Design the upper shell of a pool cleaning robot, 30,000 a year, for chlorinated water and full sun. Sizes in mm; pool floor z 0, pump axis x = y = 0, nose toward −y.

- Tub: seam at z 68, outline 244 wide, y −172 to 129. Its lip stands 2.5 above the seam inside this shell, 1.55 in from the outline.
- Sieve below: top at z 62.3. Water must not pass round its edge.
- Carrying handle: 4 mm pins along x at x ±104, y 0, z 129, in forks 12.6 wide inside, 100 N each. It stops 58° either side of upright on tongues 10 wide and 6 thick, which start 14.4 from the pin and press with 280 N.
- Latch hooks, 30 wide, centred on y 0: press down at x ±118, z 90.5, 100 N each.
- Pump duct, 47.4 across: open lower end at z 106, flange seat at z 113.5, three screws evenly spaced on radius 34, one toward +y.
- Jet head above: turns about the pump axis and reaches down to z 114.3 within radius 54, and to z 118 out to radius 84.
- Electronics pod: four screws at x ±54, y −54 and 31, seat z 93.
- Through the top: contact towers 9 across at x ±11, y −127; lamp 7 across at x 15, y −98; switch lever 9.4 wide at x 0, y −113, upright when off, which swings 55° aft. This shell holds down its axle, 14.4 long and 3.6 thick, at z 99.

ASA, injection moulded, suits a sunlit shell with this many seats in one piece. The general wall is 3 mm.

Each handle lug rises from a fin on the shoulder, which spreads the pin's load into the roof. The lug is about 11 mm wide at its 4.3 mm bore. Ledges on both its sides, out to 18 mm from the pin, meet the tongues: 280 N over 10 × 3.6 mm is about 8 MPa.

A wall 1.6 mm thick at its foot hangs from the roof to z 62.4 and runs all round above the sieve's rim. It leaves 0.1 mm, which the sieve closes when suction lifts it. Draft thickens it to about 2.5 mm where the roof is highest, over 80% of the general wall, so a sink line may show on top.

The keepers for the hooks are ledges on flat sides, each with a lip 1.4 mm high, so a loaded hook cannot slide off. Side cores draw their undersides and the hinge bores. Slots near the nose and in the fins let trapped air out, since the space under the roof has to flood. Those near the nose lie about 20 mm below the highest part of the roof; inside the sealing wall, the air above them leaves by the pump duct, which opens at z 106. Put in level, the robot keeps about the top 5 mm of air there; tipping its nose up about 30° lets most of that out.

The part in build123d (millimetres):

```python
"""Cover."""

import functools
import math
from build123d import *

DRAFT = 1
WALL = 3
SIDES = (1, -1)
PILOT_D = 2.3
BOSS_D = 6.4
SEAM_Z = 68
LAP_H = 2.5
PLAN = [(0, -172), (30, -168), (58, -157), (82, -140), (101, -117), (112, -91), (118, -62), (121, -30), (122, 0), (121.5, 32), (119, 62), (115, 83), (108, 100), (91, 113), (62, 123), (31, 128), (0, 129)]
TAIL_Y = PLAN[-1][1]
SKIRT_ROWS = [(SEAM_Z, 0), (80, 0.5), (92, 1.6), (104, 3.8), (116, 7.6)]
RIDGE_R = 4
ROOF_ROWS = [(-180, 74, 56, 62, 62, 66, 54), (-155, 87, 57, 79, 64, 86, 77), (-130, 95, 59, 90, 68, 98.5, 93), (-105, 101, 61, 97.5, 73, 106, 102),
             (-80, 105.5, 63, 102, 78, 110.5, 107.5), (-55, 108.5, 65, 105, 82, 112.5, 110.5), (-30, 109.5, 66, 106, 84, 113, 112), (-5, 109.5, 67, 106, 85, 113, 112),
             (20, 109, 67, 105.5, 85, 112, 111), (45, 107, 66, 103.5, 82, 110, 107.5), (70, 103.5, 65, 99.5, 78, 105.5, 102), (95, 97, 62, 92.5, 72, 98.5, 94),
             (120, 85, 59, 80, 67, 85, 80), (145, 68, 57, 62, 64, 66, 60)]
TERRACE_H = 1.6
DECK = [(19, -176, 0), (43, -88, 14), (76, -62, 0), (76, 60, 0), (44, 76, 14), (30, 140, 0)]  # x, y, corner radius
SPINE = [(6, -176, 0), (43, -36, 0), (43, 36, 0), (14, 140, 0)]
VENT_X, VENT_Y = 16, -145
LAND_R, LAND_Z = 55, 113.5
PLINTH_Z, PLINTH_W, PLINTH_Y = 103.9, 38, -137
STUD_X, STUD_Y, TOWER_D = 11, -127, 9
LAMP_X, LAMP_Y, LAMP_D = 15, -98, 7
HINGE_Z, HINGE_X, HINGE_PIN_D, LEAN = 129, 104, 4, 58
HINGE_BORE_D = HINGE_PIN_D + 0.3
LUG_W, LUG_R, LUG_STOP_R, FIN_Z = 12, 14, 18, 122
TONGUE_T = 6
FIN_FOOT = [(87, -76), (104, -84), (115.5, -48), (115.5, 32), (103, 58), (87, 56)]
FIN_FOOT_Z = 102
FIN_VENT = (96.4, 98, -3, 3)  # under the handle's hub: it lets the air out from behind the sieve's sealing wall
THROAT_R = 21
THROAT_WALL = 2.7
THROAT_SCREW_R = 34
THROAT_ANGLES = (0, 120, 240)
HOOK_AT = (118, 90.5)
HOOK_HALF = 15
KEEPER_X = 121.3
KEEPER_LIP = 1.4
FACET_X = 115
RECESS_HALF = 65
ARCH_Z = 56
SIEVE_Z = ARCH_Z + WALL
MESH_T = 0.3
SIEVE_T = 3
SIEVE_TOP = SIEVE_Z + MESH_T + SIEVE_T
SEAL_WALL = [(45, -161.5, 105), (93.6, -113, 24), (93.6, 101, 14), (45, 118, 200)]  # it stands all round on the sieve's rim, and the suction lifts the sieve against it
SEAL_WALL_T, SEAL_WALL_Z = 1.6, SIEVE_TOP + 0.1
POD_MOUNTS, MOUNT_Z = [(s * 54, y) for s in SIDES for y in (-54, 31)], 93
SWITCH_Y = -113
SWITCH_L = 17.3
SWITCH_HUB_R = 3.6
SWITCH_SLOT = [(5.1, SWITCH_Y - SWITCH_HUB_R), (5.1, SWITCH_Y + 3.5), (7.2, SWITCH_Y + 3.5), (7.2, SWITCH_Y + SWITCH_L + 4)]


def slope(angle):
    return math.tan(math.radians(angle))


def polar(r, angle):
    """A point at that angle from the second axis toward the first."""
    return r * math.sin(math.radians(angle)), r * math.cos(math.radians(angle))


def symmetric(half):
    """The whole outline from its right half, anticlockwise."""
    return [*half, *[(-p[0], *p[1:]) for p in reversed(half) if p[0]]]


def oblong(x0, x1, y0, y1, r=0):
    return [(x0, y0, r), (x1, y0, r), (x1, y1, r), (x0, y1, r)]


def outline(corners, grow=0, z=0):
    """A closed wire through corners (x, y, radius), moved outward by grow."""
    points = [Vector(c[0], c[1], z) for c in corners]
    hand = math.copysign(1, sum(a.X * b.Y - b.X * a.Y for a, b in zip(points, points[1:] + points[:1])))
    bends = []
    for k, corner in enumerate(corners):
        into, onward = (points[k] - points[k - 1]).normalized(), (points[(k + 1) % len(points)] - points[k]).normalized()
        out = Vector(into.Y + onward.Y, -into.X - onward.X) * (hand / (1 + into.dot(onward)))
        tip, turn = points[k] + out * grow, into.cross(onward).Z * hand
        if len(corner) < 3 or not corner[2]:
            bends.append([tip])
            continue
        r, half = max(corner[2] + math.copysign(1, turn) * grow, 0.2), math.acos(into.dot(onward)) / 2
        bends.append([tip - into * r * math.tan(half), tip + (onward - into).normalized() * r * (1 / math.cos(half) - 1), tip + onward * r * math.tan(half)])
    edges = []
    for bend, following in zip(bends, bends[1:] + bends[:1]):
        edges += [Edge.make_three_point_arc(*bend)] if len(bend) > 1 else []
        edges.append(Edge.make_line(bend[-1], following[0]))
    return Wire(edges)


def prism(*outlines):
    """A straight loft, whose flat sides are true planes."""
    sides = Solid.make_loft(outlines, ruled=True).faces()
    return Solid(Shell([Face(side.outer_wire()) if side.is_planar else side for side in sides])).fix()


def drafted(corners, root, tip, grow=0, draft=DRAFT, at=Plane.XY):
    """A prism that has the outline at height root and narrows toward tip."""
    return prism(at * outline(corners, grow, root), at * outline(corners, grow - abs(tip - root) * slope(draft), tip))


def peg(x, y, d, root, tip, draft=0.6, at=Plane.XY):
    """A round boss or hole, d across at root, that narrows toward tip."""
    axis = at * Plane((x, y, root), z_dir=(0, 0, tip - root)).location
    length = abs(tip - root)
    return Solid.make_cone(d / 2, d / 2 - length * slope(draft), length, Plane(axis)) if draft else Solid.make_cylinder(d / 2, length, Plane(axis))


def rod(d, start, end):
    way = Vector(end) - Vector(start)
    return Solid.make_cylinder(d / 2, way.length, Plane(start, z_dir=way))


def upright(corners, y0, y1):
    """An outline in x and z, from y0 to y1."""
    return Solid.extrude(Face(Plane.XZ * outline(corners, z=-y0)), (0, y1 - y0, 0))


def both_sides(*shapes):
    return [*shapes, *[s.mirror(Plane.YZ) for s in shapes]]


def plan(inset, z):
    """The shells' outline at height z, set in from that of the seam."""
    points = [Vector(x, y, z) for x, y in symmetric(PLAN)]
    ways = [(points[(k + 1) % len(points)] - p).normalized() + (p - points[k - 1]).normalized() for k, p in enumerate(points)]
    steps = [(b - a).length for a, b in zip(points, points[1:] + points[:1])]
    moved = [p + Vector(-w.Y, w.X).normalized() * inset for p, w in zip(points, ways)]
    tail = len(PLAN) - 1
    steps = steps[tail:] + steps[:tail]
    return Wire([Edge.make_spline(moved[tail:] + moved[:tail], periodic=True, parameters=[sum(steps[:k]) for k in range(len(steps) + 1)])])


def flank(rows, wall):
    """The side wall through rows of (height, inset), or the room within it."""
    near = [(rows[max(k - 1, 0)], rows[min(k + 1, len(rows) - 1)]) for k in range(len(rows))]
    return Solid.make_loft([plan(inset + wall * math.hypot(1, (b[1] - a[1]) / (b[0] - a[0])), z) for (z, inset), (a, b) in zip(rows, near)])


def roof_height(row, x, shoulder):
    """The height of the deck, or of the shoulder, at x on one row."""
    _, centre, foot_x, foot_z, top_x, top_z, edge_z = row
    if not shoulder:
        return centre - (centre - foot_z) * (x / foot_x) ** 2
    crown = lambda u: top_z - (top_z - edge_z) * (u * u - top_x ** 2) / (110 ** 2 - top_x ** 2)
    return crown(x) - (crown(foot_x) - foot_z) * max((top_x - x) / (top_x - foot_x), 0) ** 2


def roof(wall, lift=0):
    """All below the cover's top. With lift, the bare deck raised by that much, sinking away at nose and tail."""
    sections = []
    for k, row in enumerate(ROOF_ROWS):
        before, after = ROOF_ROWS[max(k - 1, 0)], ROOF_ROWS[min(k + 1, len(ROOF_ROWS) - 1)]
        fade = {0: -2, 1: 0.55, len(ROOF_ROWS) - 2: -0.6, len(ROOF_ROWS) - 1: -4}.get(k, 1)

        def point(x, shoulder):
            across = (roof_height(row, x + 0.5, shoulder) - roof_height(row, x, shoulder)) / 0.5
            along = (roof_height(after, x, False) - roof_height(before, x, False)) / (after[0] - before[0])
            sink = wall / math.hypot(1, across)
            return Vector(x + across * sink, row[0], roof_height(row, x, shoulder) + lift * fade - sink * math.hypot(1, along))

        flip = lambda points: [Vector(-p.X, p.Y, p.Z) for p in reversed(points)]
        foot_x, top_x = row[2], row[4]
        foot = point(90 if lift else foot_x + wall * 0.45, False)
        edges, end = [Edge.make_three_point_arc(*flip([foot]), Vector(0, row[0], point(0, False).Z), foot)], foot
        if not lift:
            rise = [foot, *[point(x, True) for x in ((foot_x + top_x) / 2, top_x, 1.5 * top_x - 0.5 * foot_x + 2, 112, 135)]]
            places = [0, 6, 12, 20, 48, 72]
            edges = [Edge.make_spline(flip(rise), parameters=[-u for u in reversed(places)]), *edges, Edge.make_spline(rise, parameters=places)]
            end = rise[-1]
        corners = [end, Vector(end.X, end.Y, 20), *flip([end, Vector(end.X, end.Y, 20)])]
        sections.append(Wire(edges + [Edge.make_line(a, b) for a, b in zip(corners, corners[1:])]))
    return Solid.make_loft(sections)


def hinge_lug(wall):
    """The fin on the right shoulder and its lug, whose two ledges stop the handle."""
    x0, x1 = HINGE_X - LUG_W / 2, HINGE_X + LUG_W / 2
    ledge = [Vector(*polar(r, LEAN)) + Vector(*polar(TONGUE_T / 2, LEAN + 90)) + Vector(0, HINGE_Z) for r in (math.sqrt(LUG_R ** 2 - TONGUE_T ** 2 / 4), LUG_STOP_R)]
    foot = ledge[1].X + 1 - wall
    end = foot + wall + 1
    crest = [(x0, -end - 3), (x1, -end - 5), (x1 + 4.5, -end - 2), (x1 + 4.5, end), (x1, end + 3), (x0, end + 3)]
    with BuildPart() as lug:
        with BuildSketch(Plane.YZ.offset(x0 - 2)):
            with BuildLine():
                if wall:
                    right = [(LUG_R - wall - 0.2, HINGE_Z + 1.6), (foot, HINGE_Z + 2), (foot + 0.5, FIN_Z - 6)]
                else:
                    right = [*[(p.X, p.Y) for p in ledge], (foot, HINGE_Z + 4), (foot + 0.5, FIN_Z - 6)]
                Polyline(*right, *[(-y, z) for y, z in reversed(right)])
                ThreePointArc((-right[0][0], right[0][1]), (0, HINGE_Z + LUG_R - 1.1 * wall), right[0])
            make_face()
        extrude(amount=LUG_W + 4)
        add(drafted(oblong(x0 + 0.2, x1 - 0.2, -30, 30), FIN_Z - 6, HINGE_Z + 20, -wall * 0.9), mode=Mode.INTERSECT)
        add(Solid.make_loft([outline(FIN_FOOT, -wall * 1.1, FIN_FOOT_Z - wall), outline(crest, -wall * 0.9, FIN_Z - wall)], ruled=True))
    return lug.part


def facet_x(z):
    """The flat of the cover behind a latch."""
    return FACET_X - (z - SEAM_Z) * slope(2)


def facets(inset, low, high):
    """What the flats behind the latches take off the cover, or off an outline that is set in from it."""
    return both_sides(drafted(oblong(FACET_X, 140, 1 - RECESS_HALF, RECESS_HALF - 1), low, high, inset + FACET_X - facet_x(low), -2))


@functools.cache
def cover_body(wall=0):
    """The cover as one solid, or with wall the room inside it."""
    rows = [(SEAM_Z - 12, -0.4), *SKIRT_ROWS] if wall else SKIRT_ROWS
    with BuildPart() as cover:
        add(roof(wall))
        add(flank(rows, wall), mode=Mode.INTERSECT)
        if not wall:
            skirt = max(cover.faces(), key=lambda f: f.bounding_box().size.X if f.geom_type != GeomType.PLANE else 0)
            fillet([e for e in skirt.edges() if e.bounding_box().min.Z > SEAM_Z + 1], RIDGE_R)
        inside = Solid.extrude(Face(plan(5 + wall, SEAM_Z + 3)), (0, 0, 60))
        for lift, half in ((TERRACE_H, DECK), (2 * TERRACE_H, SPINE)):
            add(roof(wall, lift) & drafted(symmetric(half), SEAM_Z + 4, LAND_Z + 2, 2 - wall, 4) & inside)
        add(peg(0, 0, 2 * (LAND_R - wall) + 7, LAND_Z - 10 - wall, LAND_Z - wall, 20))
        add(drafted(oblong(-PLINTH_W / 2, PLINTH_W / 2, PLINTH_Y, -90, 9), PLINTH_Z - 14 - wall, PLINTH_Z - wall, 1.5 - wall, 6))
        add(drafted(oblong(-3.5, 3.5, PLINTH_Y - 8, STUD_Y + 5), PLINTH_Z + 1, PLINTH_Z - 3.5 - wall, wall * 0.7, 3), mode=Mode.SUBTRACT)
        add(both_sides(hinge_lug(wall)))
        if wall:
            add(facets(wall, SEAM_Z - 6, FIN_Z + 1), mode=Mode.SUBTRACT)
    return cover.part


def lap(inset, z0, z1):
    """All within the lap of the two shells."""
    return Solid.make_loft([plan(inset + 0.04 * (z - z0), z) for z in (z0 - 2, z1)], ruled=True) - facets(inset, z0 - 1, z1 + 1)


def gate_pad(tip):
    """A flat for the gate at the seam, on the tail."""
    return drafted(oblong(-6, 6, TAIL_Y - 1, TAIL_Y + 0.3), SEAM_Z, tip, draft=0.6)


THROAT_SCREWS = [polar(THROAT_SCREW_R, angle) for angle in THROAT_ANGLES]


def cover_openings():
    """The holes through the cover's top."""
    return [peg(0, 0, 2 * (THROAT_R + THROAT_WALL + 0.2), LAND_Z + 1, LAND_Z - WALL - 1), peg(LAMP_X, LAMP_Y, LAMP_D + 0.6, 110, 99, 0), drafted(symmetric(SWITCH_SLOT), 110, 99, 0.1, 0.6),
            *both_sides(peg(STUD_X, STUD_Y, TOWER_D + 0.6, 110, 99, 0), drafted(oblong(VENT_X - 1.2, VENT_X + 1.2, VENT_Y - 3.5, VENT_Y + 3.5, 1), 100, 82, 0.15),
                        drafted(oblong(*FIN_VENT), FIN_Z + 1, LAND_Z - 5, draft=0.6))]


def sealing_wall():
    """No water passes the sieve by."""
    way = symmetric(SEAL_WALL)
    return drafted(way, SEAL_WALL_Z, LAND_Z, SEAL_WALL_T / 2, -0.55) - drafted(way, SEAL_WALL_Z - 0.1, LAND_Z + 1, -SEAL_WALL_T / 2, 0.55)


def keeper():
    """The ledge that a latch's hook bears on, with a lip."""
    x, z = HOOK_AT
    ledge = [(FACET_X - 2, z - 4.2), (KEEPER_X + 1, z - 3.2), (KEEPER_X + 1, z + KEEPER_LIP), (x + 1.7, z + KEEPER_LIP), (x + 1.2, z), (FACET_X - 2, z)]
    return upright(ledge, -30, 30) & drafted([(FACET_X - 3, -HOOK_HALF - 1), (KEEPER_X, -HOOK_HALF), (KEEPER_X, HOOK_HALF), (FACET_X - 3, HOOK_HALF + 1)], z - 4.5, z + 2)


within_wall = drafted(symmetric(SEAL_WALL), SIEVE_Z, SEAM_Z + LAP_H + 1, 3)
with BuildPart() as room:
    add(cover_body(WALL))
    add(sealing_wall(), mode=Mode.SUBTRACT)
    add([peg(*at, BOSS_D + 0.3, 112, MOUNT_Z) for at in POD_MOUNTS], mode=Mode.SUBTRACT)  # bosses of the pod and the throat
    add([peg(*at, BOSS_D, LAND_Z - 1, LAND_Z - 10) for at in THROAT_SCREWS], mode=Mode.SUBTRACT)
with BuildPart() as cover:
    add([cover_body(), within_wall])
    add(room.part, mode=Mode.SUBTRACT)
    add(lap(1.3, SEAM_Z - 1, SEAM_Z + LAP_H + 0.2) - within_wall, mode=Mode.SUBTRACT)
    add(facets(0, SEAM_Z - 1, FIN_Z + 1), mode=Mode.SUBTRACT)
    add([gate_pad(SEAM_Z + 4), *both_sides(keeper())])
    add(cover_openings(), mode=Mode.SUBTRACT)
    add(both_sides(rod(HINGE_BORE_D, (HINGE_X - 8, 0, HINGE_Z), (HINGE_X + 8, 0, HINGE_Z))), mode=Mode.SUBTRACT)
    add([*[peg(*at, PILOT_D, MOUNT_Z, MOUNT_Z + 9.5) for at in POD_MOUNTS], *[peg(*at, PILOT_D, LAND_Z, LAND_Z - 8) for at in THROAT_SCREWS]], mode=Mode.SUBTRACT)

result = cover.part
```
